The socket half of a quick hose coupling stays screwed to a pipe. Two cam levers clamp a hose adapter in its other end. Design its body. Positions are from the gasket's seat, plus toward the adapter.
- Adapter: 45.5 mm across, enters to +5.25.
- Gasket: 49.2 x 34.9 x 6.35 mm, held without glue.
- Pipe: 1-1/4 NPT, enters 20.6 mm at most; tightened by spanner.
- Levers: pivots at +22.8, 29.5 mm off axis, on opposite sides. Hubs 13.4 mm wide; cams sweep an 11.7 mm radius.
- Stops: shut, the handle's inner face lies 27.3 mm off axis; 160° open, its back runs 6.5 mm from the pivot.
- Pins: 27.5 mm long, pressed in; ends knurled, 6.25 and 5.75 mm over the teeth.
- Clip: 3 mm, 7.5 mm from each pivot toward the seat.
- Loads: 17.2 bar; 2.45 kN per pin, outward and toward the mouth.
- Fuels, mild chemicals, weather.
- 20,000 a year.

Chemicals and weather call for stainless 316. Lugs, windows and flats would mean much milling, so at 20,000 a year the body is investment cast. Only the ends and the inside are turned, and the lug holes drilled and reamed in line.

The socket is 46.1 mm, in a barrel 2.95 mm thick. An undercut of 49.8 x 6.5 mm catches the gasket's rim by 1.55 mm a side. A 54.5 mm band keeps 2.35 mm of metal outside it and stops the shut handle. The windows start 2 mm past the undercut, so they stay dry. Their far end slopes into a land for the open lever.

Lugs 6.75 mm thick stand 14 mm apart, with a 6 mm hole in one and 5.5 mm in the other. The edge beside the larger hole is only 2.3 mm; tear-out shear there is about 40 MPa.

The thread runs 17.5 mm into a relief, and the shoulder at 21 mm clears the deepest pipe.

CAD program (build123d, mm):

```python
"""Body. z runs from the threaded end to the socket's mouth; the gasket's seat is at z = 23. The lugs stand at +x and -x."""

from math import atan, cos, degrees, radians, sin, tan
from build123d import *

LENGTH = 63
FLATS, FLATS_CORNER_R = 47, 2.5  # eight spanner flats
FACE_D, FACE_CHAMFER = 46, 35  # the faced end, and the angle of the cast chamfer round it
BAND_D, BAND_FROM, BAND_SLOPE = 54.5, 19, 2
BARREL_D = 52
RIM_D, RIM_WIDTH, RIM_SLOPE = 55.5, 4.5, 3
LUG_SPAN, LUG_GAP = 27.5, 14
LUG_OUTLINE, LUG_CREST_R, LUG_EDGE_R = [(22, 25.5), (42.5, 42), (22, 61.5)], 14, 1.2
PIVOT_X, PIVOT_Z, PIVOT_D = 29.5, 45.8, 6  # pivot to seat sets the gasket's squeeze
TAIL_HOLE_D = 5.5  # the pivot hole in the lugs on the +y side
CLIP_OFFSET, CLIP_D = 7.5, 4  # a 3 mm safety clip passes through lugs and cam when the arm is shut
SHOULDER_R, ROOT_R, EDGE_R = 1.5, 1, 0.8
SOCKET_D, SOCKET_LEAD = 46.1, 1  # A-A-59326 socket for the 1-1/4 inch adapter of 45.5
SEAT_Z, BORE_D = 23, 35
GROOVE_D, GROOVE_WIDTH, GROOVE_CORNER = 49.8, 6.5, 0.6  # undercut that holds the gasket
BAND_TO = SEAT_Z + GROOVE_WIDTH  # the band covers the whole undercut
RELIEF_D, RELIEF_FROM, RELIEF_TO = 41.5, 17.5, 21
PITCH, PITCH_D, TAPER = 25.4 / 11.5, 40.22, 1 / 32  # pitch diameter at the mouth; taper a side
THREAD_ANGLE, THREAD_FLAT, MOUTH_D = 60, 0.15, 43
THREAD_DEPTH = (PITCH / 2 - THREAD_FLAT) / tan(radians(THREAD_ANGLE / 2))
MINOR_R, MAJOR_R = (PITCH_D - THREAD_DEPTH) / 2, (PITCH_D + THREAD_DEPTH) / 2
MOUTH_LEAD = (MOUTH_D / 2 - MINOR_R) / (1 - TAPER)  # length of the 45 degree entry chamfer
SWING = 160
CAM_R = 9.5
CAM_LOW = 6.5
STOP_PLAY = 0.05
BACK = -CAM_LOW
STOP_SLOPE = radians(SWING - 90)
WINDOW_FROM, WINDOW_TO = BAND_TO + BAND_SLOPE, PIVOT_Z + CAM_R
WINDOW_KNEE = PIVOT_X + (BACK - STOP_PLAY + CAM_R * cos(STOP_SLOPE)) / sin(STOP_SLOPE)


def near(shapes, axis, value):
    return shapes.filter_by_position(axis, value - 0.01, value + 0.01)


def window_end(reach):
    """The rim end of a window, from its outer end inward."""
    return [(WINDOW_KNEE + reach, WINDOW_TO + reach * tan(STOP_SLOPE)), (WINDOW_KNEE, WINDOW_TO), (BORE_D / 2, WINDOW_TO)]


def make_body_outside():
    """The cast faces of the body, with its lugs and windows."""
    rim_from, outer = LENGTH - RIM_WIDTH, LUG_OUTLINE[1][0]
    with BuildPart() as lugs:
        with BuildSketch(Plane.XZ):
            Polygon(*LUG_OUTLINE, *[(-x, z) for x, z in reversed(LUG_OUTLINE)], align=None)
            fillet(vertices().filter_by(lambda v: abs(v.X) > PIVOT_X), LUG_CREST_R)
        extrude(amount=LUG_SPAN / 2, both=True)
        fillet(edges().filter_by(Plane.XZ).filter_by(lambda e: abs(e.center().X) > 1), LUG_EDGE_R)
        with BuildSketch(Plane.XZ):
            Polygon((BORE_D / 2, 0), (outer, 0), (outer, WINDOW_TO), (BORE_D / 2, WINDOW_TO), align=None)
            mirror(about=Plane.YZ)
        extrude(amount=LUG_GAP / 2, both=True, mode=Mode.SUBTRACT)
    with BuildPart() as body:
        with BuildSketch():  # spanner flats
            RegularPolygon(FLATS / 2, 8, major_radius=False, rotation=22.5)
            fillet(vertices(), FLATS_CORNER_R)
        extrude(amount=BAND_FROM)
        with BuildSketch(Plane.XZ):
            Polygon((FACE_D / 2, 0), (FACE_D / 2 + 5, 0), (FACE_D / 2 + 5, 5 * tan(radians(FACE_CHAMFER))), align=None)
        revolve(axis=Axis.Z, mode=Mode.SUBTRACT)
        fillet(edges().filter_by_position(Axis.Z, 0.01, 3).filter_by(GeomType.LINE, reverse=True), EDGE_R)
        with BuildSketch(Plane.YZ):  # band, barrel and rim
            Polygon((0, BAND_FROM), (BAND_D / 2, BAND_FROM), (BAND_D / 2, BAND_TO), (BARREL_D / 2, WINDOW_FROM),
                    (BARREL_D / 2, rim_from - RIM_SLOPE), (RIM_D / 2, rim_from), (RIM_D / 2, LENGTH), (0, LENGTH), align=None)
            fillet(vertices().filter_by(lambda v: v.X > 0 and v.Y == BAND_FROM), SHOULDER_R)
            fillet(vertices().filter_by(lambda v: v.X > 0 and v.Y >= BAND_TO), EDGE_R)
        revolve(axis=Axis.Z)
        fillet(near(faces(), Axis.Z, BAND_FROM)[0].inner_wires()[0].edges(), ROOT_R)
        add(lugs.part)
        fillet(edges(Select.NEW).filter_by(lambda e: abs(e.center().Y) > LUG_GAP / 2 + 0.01), ROOT_R)
        with BuildSketch(Plane.XZ):  # windows
            Polygon((BORE_D / 2, WINDOW_FROM), (outer, WINDOW_FROM), *window_end(outer - WINDOW_KNEE), align=None)
            mirror(about=Plane.YZ)
        extrude(amount=LUG_GAP / 2, both=True, mode=Mode.SUBTRACT)
    return body.part


depth = THREAD_DEPTH + 0.05
half = THREAD_FLAT / 2 + depth * tan(radians(THREAD_ANGLE / 2))
outside = make_body_outside()
with BuildPart() as body:
    add(outside)
    with BuildSketch(Plane.YZ):  # taper bore, relief, seat, undercut and socket
        Polygon((0, 0), (MOUTH_D / 2, 0), (MOUTH_D / 2 - MOUTH_LEAD, MOUTH_LEAD), (MINOR_R - TAPER * RELIEF_FROM, RELIEF_FROM),
                (RELIEF_D / 2, RELIEF_FROM), (RELIEF_D / 2, RELIEF_TO), (BORE_D / 2, RELIEF_TO), (BORE_D / 2, SEAT_Z),
                (GROOVE_D / 2, SEAT_Z), (GROOVE_D / 2, BAND_TO - GROOVE_CORNER), (GROOVE_D / 2 - GROOVE_CORNER, BAND_TO), (SOCKET_D / 2, BAND_TO),
                (SOCKET_D / 2, LENGTH - SOCKET_LEAD), (SOCKET_D / 2 + SOCKET_LEAD, LENGTH), (0, LENGTH), align=None)
    revolve(axis=Axis.Z, mode=Mode.SUBTRACT)
    with BuildSketch(Plane.XZ):  # pivot and clip holes
        for z, d in ((PIVOT_Z, TAIL_HOLE_D), (PIVOT_Z - CLIP_OFFSET, CLIP_D)):
            with Locations((-PIVOT_X, z), (PIVOT_X, z)):
                Circle(d / 2)
    extrude(amount=LUG_SPAN, both=True, mode=Mode.SUBTRACT)
    with BuildSketch(Plane.XZ):  # the pivot holes are wider in the lugs on the -y side
        with Locations((-PIVOT_X, PIVOT_Z), (PIVOT_X, PIVOT_Z)):
            Circle(PIVOT_D / 2)
    extrude(amount=LUG_SPAN, mode=Mode.SUBTRACT)
    for turn in range(-1, round(RELIEF_FROM / PITCH) + 1):  # the thread's groove, turn by turn
        z = turn * PITCH
        r = MAJOR_R - TAPER * z
        with BuildSketch(Plane.XZ):
            Polygon((r - depth, z - half), (r, z - THREAD_FLAT / 2), (r, z + THREAD_FLAT / 2), (r - depth, z + half), align=None)
        sweep(path=Edge.make_helix(PITCH, PITCH, r, (0, 0, z), angle=-degrees(atan(TAPER))), is_frenet=True, mode=Mode.SUBTRACT)

result = body.part
```
